- Lower half of a two-handed transmitter. Millimetres: x = 0 middle, +y ahead, z = 0 the seam.
- Upper shell: 184 wide, y −95 to 30.5, with a 57 wide nose to y = 36. Its rebate is 0.9 inside the outline and 1.2 high. Screws 2.2 × 8 rise into it at (±68, −68) and (±39, 20).
- Circuit board above: pins down to z = −11.7, with two thin cell leads under them.
- Three AA cells (14.5 × 50.5) along x at y = −17, −2 and 13, axes at z = −22.2. Their contacts clip over 1.5 thick walls; two have 2.5 wide solder tags pointing up.
- Cell cover: rim at z = −22, 64.4 wide, y −35 to 29. Its captive screws, 1.7 × 9 with the first 5.2 necked, enter at (0, −30) and (0, 24.2).
- Power slider: 9 × 1.8 neck through the seam at y = −42.6, moving 2.5.
- Phone holder leaves the nose, 28 wide, underside z = −5.6.
- 1 m falls at 216 g; 30,000 a year.

This is a large, curved, hand-held part with many small features, so it is moulded in ABS, parted at the rim. Walls are 1.4 mm and swell to 2 mm at the seam, where a 0.9 mm lip, 1.1 mm high, enters the upper shell's rebate.

- The cell bay's roof is at z = −14.9, just clear of the largest cell. Its end walls stand 56.6 mm apart at the roof, which leaves 6.1 mm beyond the cell for contacts and their springs.
- The end walls are 1.5 mm for the contacts' clips. Ribs beside each clip locate it, and slots in the roof pass the two solder tags.
- The cover's screw posts have a wide bore for the first 4 mm and the pilot beyond it. An undone thread parks in the wide part.
- Four wells, about 5 mm wide, sink the shell screws to a 2 mm floor, so 6 mm of thread reaches the upper shell.
- The slider's slot is half in this rim, so the slider is simply laid in.
- The middle cell lies the other way round, and a cell put in backwards is charged by the other two and can leak. So a + and a − for each cell, 5 mm across, are sunk 0.3 mm into the roof at x = ±20, with the + at x = 20 for the outer cells and at x = −20 for the middle one. Raised signs would touch the largest cell, which clears the roof by only 0.05 mm.

The model, in CadQuery:

```python
"""Bottom shell."""

import math
import cadquery as cq

DRAFT = 1  # on tall moulded walls
CORE_DRAFT = 0.5  # on ribs, posts and core pins
SMALL_PILOT = 1.35
SMALL_CLEAR = 1.9
LARGE_CLEAR = 2.5
LARGE_WELL = 5
TX_WALL, TX_RIM_WALL = 1.4, 2
TX_TOP, TX_BELLY = 14, -16.3
TX_FULLNESS = 0.6
TX_RIM = [(0, -44), (14, -44), (26, -44.3), (33.5, -46.8), (38.5, -52), (42.7, -60.7), (46.6, -71), (50.9, -81), (57.3, -89.2), (64, -93.7), (71, -95),
          (80, -91.5), (86, -84.7), (90, -75), (91.8, -64), (91.2, -49.7), (88.8, -35), (84.6, -18.7), (79.2, -3), (73.8, 9), (69.5, 16), (64, 19),
          (52, 24), (41, 27.5), (28, 30), (14, 30.5), (0, 30.5)]
TX_SOLE = [(0, -27), (13, -27), (25, -28), (36, -31), (44, -37), (50, -46), (54.5, -56), (58.5, -65), (62.5, -72), (66.5, -76), (70.5, -77),
           (74, -75), (76, -70), (77, -63), (77, -54), (76, -43), (74, -31), (71, -18), (67, -6), (64, 3), (61, 9), (57, 12),
           (48, 16.5), (38, 20), (27, 22), (14, 22.5), (0, 22.5)]
NOSE_W, NOSE_ROOT, NOSE_END, NOSE_ARCH, NOSE_LOW = 57.4, 20, 34.2, 2.2, -10
LIP_W, LIP_H = 0.9, 1.1
SHELL_SCREWS = [(s * x, y) for x, y in ((68, -68), (39, 20)) for s in (-1, 1)]
BOSS_FLOOR = 2
TX_POST_D = 4.3
SLIDER_TRAVEL = 2.5
SLIDER_BAY_W, SLIDER_BAY_Y, SLIDER_BACK = 22, -42.6, 1.4
SLIDER_NECK_W, SLIDER_NECK_T = 9, 1.8
SLIDER_SLOT = (SLIDER_NECK_W + SLIDER_TRAVEL + 0.8, SLIDER_NECK_T + 0.4)  # lets the switch reach both of its detents
CLIP_W = 28
CLIP_TOP = 17.5
CLIP_PIN_Y = 26.5
CLIP_PIN_Z = 15.2
CLIP_BAR_Y = CLIP_PIN_Y + CLIP_TOP - CLIP_PIN_Z
CLIP_WALL = 1.4
CLIP_PLAY = 0.2
CLIP_MOUTH = CLIP_BAR_Y - CLIP_PLAY
ARM_LOW = -2.6
RAIL_FLOOR, RAIL_FLOOR_T = ARM_LOW - CLIP_PLAY, 1.2
BASE_FLOOR = RAIL_FLOOR - RAIL_FLOOR_T - CLIP_PLAY
BASE_LOW = BASE_FLOOR - CLIP_WALL
CELL_PITCH = 15
CELL_Y = -2
BAY_L, BAY_W, BAY_ROOF, BAY_WALL, BAY_WALL_LOW = 56.8, 45.6, -14.9, 1.5, -26.2
CONTACT_W = 9
CONTACT_RIB = (0.9, 1.2)
CONTACT_ROWS = [(1, 1, "+"), (-1, -1, "-"), (1, -0.5, "+-"), (-1, 0.5, "-+")]  # side, row and poles
TAG_SLOT = (1.2, 3)
SIGN_X, SIGN_L, SIGN_W, SIGN_DEEP = 20, 5, 1, 0.3
PLUS_ENDS = [(1, -1), (-1, 0), (1, 1)]  # side and row of each cell's plus
BAY_LEADS = [(side, row) for side, row, poles in CONTACT_ROWS if len(poles) == 1]
PLINTH_Z = -22
COVER_W, COVER_NEAR, COVER_FAR, COVER_NEAR_R, COVER_FAR_R = 64.4, -35, 29, 15, 7
COVER_WALL = 1.2
COVER_SCREWS = [(0, -30), (0, 24.2)]
COVER_SCREW_L = 9
COVER_NECK_L = 5.2


def drafted(bottom_d, height, draft=CORE_DRAFT):
    """Radii and height of a post or pin that narrows as it rises."""
    return bottom_d / 2, bottom_d / 2 - height * math.tan(math.radians(draft)), height


def cones(points, low, bottom_r, top_r, height):
    """Upright cones that stand at height low."""
    cone = cq.Solid.makeCone(bottom_r, top_r, height)
    return cq.Workplane(origin=(0, 0, low)).pushPoints(points).eachpoint(lambda loc: cone.moved(loc))


def block(center, length, width, height, draft):
    """A sharp-cornered block that narrows by draft away from center; a negative height hangs down."""
    slim = 2 * abs(height) * math.tan(math.radians(draft))
    return (
        cq.Workplane(origin=center)
        .rect(length, width)
        .workplane(offset=height)
        .rect(length - slim, width - slim)
        .loft(ruled=True)
    )


def hanging(plan, inset, depth, draft):
    """A plan drawn down from the seam, narrowing by draft."""
    low = plan(inset + depth * math.tan(math.radians(draft)))
    return cq.Workplane().placeSketch(plan(inset), low.moved(cq.Location((0, 0, -depth)))).loft()


def inside_of(half, wall):
    """A half outline moved in by wall."""
    ends = [(-half[1][0], half[1][1]), *half, (-half[-2][0], half[-2][1])]
    ways = [(cq.Vector(*b) - cq.Vector(*a)).normalized() for a, b in zip(ends, ends[2:])]
    return [(x - way.y * wall, y + way.x * wall) for (x, y), way in zip(half, ways)]


def contour(half, z):
    """A closed level line of the body through one half's points."""
    steps = [math.dist(a, b) for a, b in zip(TX_RIM, TX_RIM[1:])]
    ways = [cq.Vector(half[1][0] / steps[0], 0, 0), cq.Vector(-half[-2][0] / steps[-1], 0, 0)]
    right = cq.Edge.makeSpline(
        [cq.Vector(x, y, z) for x, y in half],
        tangents=ways,
        parameters=[sum(steps[:k]) for k in range(len(half))],
        scale=False,
    )
    return cq.Wire.assembleEdges([right, right.mirror("YZ")])


def tx_body(crown, height, wall=0):
    """One half of the body, rounded from the seam to its flat crown; with wall, the room inside."""
    crown, height = inside_of(crown, wall / 3), height - math.copysign(wall, height)
    levels = []
    for t in (0, 0.12, 0.26, 0.42, 0.6, 0.8, 1):
        a, b, c = 3 * (1 - t) ** 2 * t, 3 * (1 - t) * t * t, t ** 3
        run, rise = 0.04 * a + (1 - TX_FULLNESS) * b + c, TX_FULLNESS * a + 0.98 * b + c
        rim = inside_of(TX_RIM, max(wall, TX_RIM_WALL - 3 * run) if wall else 0)  # the wall swells to the rebate at the seam
        levels.append(contour([(x + (u - x) * run, y + (v - y) * run) for (x, y), (u, v) in zip(rim, crown)], height * rise))
    return cq.Workplane(obj=cq.Solid.makeLoft(levels))


def nose_plan(inset=0.0):
    arch_r = (NOSE_W ** 2 / 4 + NOSE_ARCH ** 2) / (2 * NOSE_ARCH)
    x, root, end = NOSE_W / 2 - inset, NOSE_ROOT + inset, NOSE_END + NOSE_ARCH - inset
    side = end - (arch_r - inset) + math.sqrt((arch_r - inset) ** 2 - x ** 2)
    return (
        cq.Sketch()
        .segment((-x, root), (x, root))
        .segment((x, root), (x, side))
        .arc((x, side), (0.0, end), (-x, side))
        .close()
        .assemble()
    )


def nose(height, wall=0):
    body = hanging(nose_plan, wall, abs(height) - wall, 2)
    return body if wall else body.faces("<Z").edges().fillet(1)


def cover_plan(inset=0.0):
    return (
        cq.Sketch()
        .push([(0, (COVER_NEAR + COVER_FAR) / 2)])
        .rect(COVER_W - 2 * inset, COVER_FAR - COVER_NEAR - 2 * inset)
        .reset()
        .vertices("<Y")
        .fillet(COVER_NEAR_R - inset)
        .reset()
        .vertices(">Y")
        .fillet(COVER_FAR_R - inset)
        .reset()
    )


def slider_bay(inner):
    """The notch in which the slider runs, or, with inner, the wall behind it."""
    grow = SLIDER_BACK * inner
    return block((0, SLIDER_BAY_Y + grow - 3, 0), SLIDER_BAY_W + 2 * grow, 6, -TX_TOP, -DRAFT)


def clip_notch(z, height, near):
    """The opening of the nose in which the phone holder lies."""
    return block((0, near + NOSE_END / 2, z), CLIP_W + 2 * CLIP_PLAY, NOSE_END, height, -CORE_DRAFT)


def tag_slots():
    return [(side * (BAY_L - 0.2 - TAG_SLOT[0]) / 2, CELL_Y + row * CELL_PITCH) for side, row in BAY_LEADS]


def contact_width(poles):
    return CONTACT_W + CELL_PITCH * (len(poles) - 1)


bay_depth = BAY_ROOF - BAY_WALL_LOW

room = (
    tx_body(TX_SOLE, TX_BELLY, TX_WALL)
    .union(nose(NOSE_LOW, TX_WALL))
    .union(hanging(cover_plan, COVER_WALL - 0.4, -PLINTH_Z - TX_WALL, DRAFT))
    .cut(slider_bay(True))
    # roof of the cell bay
    .cut(block((0, CELL_Y, BAY_ROOF + BAY_WALL), BAY_L + 2 * BAY_WALL - 0.4, BAY_W + 2 * BAY_WALL, -bay_depth, -CORE_DRAFT))
    .cut(cones(SHELL_SCREWS, TX_BELLY, LARGE_WELL / 2 + 1.7, LARGE_WELL / 2 + 1.4, -TX_BELLY))
    .cut(cones(COVER_SCREWS, PLINTH_Z, *drafted(TX_POST_D + 0.3, COVER_SCREW_L + 0.5)))
)
for s in (-1, 1):  # cheeks of the phone holder's opening
    cheek = (s * (CLIP_W + TX_WALL + 3 * CLIP_PLAY) / 2, CLIP_MOUTH - TX_WALL + NOSE_END / 2, 0)
    room = room.cut(block(cheek, TX_WALL - 2 * CLIP_PLAY, NOSE_END, PLINTH_Z, -CORE_DRAFT))

lip = (
    cq.Workplane()
    .newObject([contour(inside_of(TX_RIM, LIP_W + 0.1), 0), contour(inside_of(TX_RIM, TX_RIM_WALL - 0.1), 0)])
    .toPending()
    .extrude(LIP_H)
    .cut(cq.Workplane().box(NOSE_W + 4, 4 * NOSE_END, 4 * LIP_H))
)

shell = (
    tx_body(TX_SOLE, TX_BELLY)
    .union(nose(NOSE_LOW))
    .union(hanging(cover_plan, -0.4, -PLINTH_Z, DRAFT))
    .cut(room)
    .union(lip)
    .cut(slider_bay(False))
    .cut(cq.Workplane(origin=(0, SLIDER_BAY_Y, 0)).box(SLIDER_SLOT[0], 4, SLIDER_SLOT[1]))
    # end walls that the contacts clip on
    .union(block((0, CELL_Y, PLINTH_Z), BAY_L + 2 * BAY_WALL, BAY_W - 2, BAY_WALL_LOW - PLINTH_Z, CORE_DRAFT))
    .cut(block((0, CELL_Y, BAY_ROOF), BAY_L - 0.2, BAY_W, -bay_depth - 1, -CORE_DRAFT))
)
for side, row, poles in CONTACT_ROWS:  # ribs that locate the contacts
    for s in (-1, 1):
        y = CELL_Y + row * CELL_PITCH + s * (contact_width(poles) + CONTACT_RIB[1] + 0.3) / 2
        shell = shell.union(block((side * BAY_L / 2, y, BAY_ROOF), 2 * CONTACT_RIB[0], CONTACT_RIB[1], 1 - bay_depth, CORE_DRAFT))

bay_roof = cq.Workplane(origin=(0, 0, BAY_ROOF))
shell = (
    shell.cut(bay_roof.pushPoints(tag_slots()).rect(*TAG_SLOT).extrude(BAY_WALL))
    # a + and a - for each cell, sunk clear of the largest one
    .cut(cq.Workplane(origin=(0, CELL_Y, BAY_ROOF)).rarray(2 * SIGN_X, CELL_PITCH, 2, 3).rect(SIGN_L, SIGN_W).extrude(SIGN_DEEP))
    .cut(
        cq.Workplane(origin=(0, 0, BAY_ROOF))
        .pushPoints([(side * SIGN_X, CELL_Y + row * CELL_PITCH) for side, row in PLUS_ENDS])
        .rect(SIGN_W, SIGN_L)
        .extrude(SIGN_DEEP)
    )
    # the thread of an undone screw parks below its pilot
    .cut(cones(COVER_SCREWS, PLINTH_Z, *drafted(SMALL_CLEAR + 0.1, COVER_NECK_L - COVER_WALL)))
    .cut(cones(COVER_SCREWS, PLINTH_Z, *drafted(SMALL_PILOT + 0.1, COVER_SCREW_L - COVER_WALL + 0.6)))
    .cut(clip_notch(BASE_LOW - 0.1, -BASE_LOW + 1, NOSE_END - 3))
    .cut(cq.Workplane().pushPoints(SHELL_SCREWS).circle(LARGE_CLEAR / 2).extrude(-BOSS_FLOOR))
    .cut(cones(SHELL_SCREWS, TX_BELLY - BOSS_FLOOR, LARGE_WELL / 2 + 0.3, LARGE_WELL / 2, -TX_BELLY))
)

result = shell
```
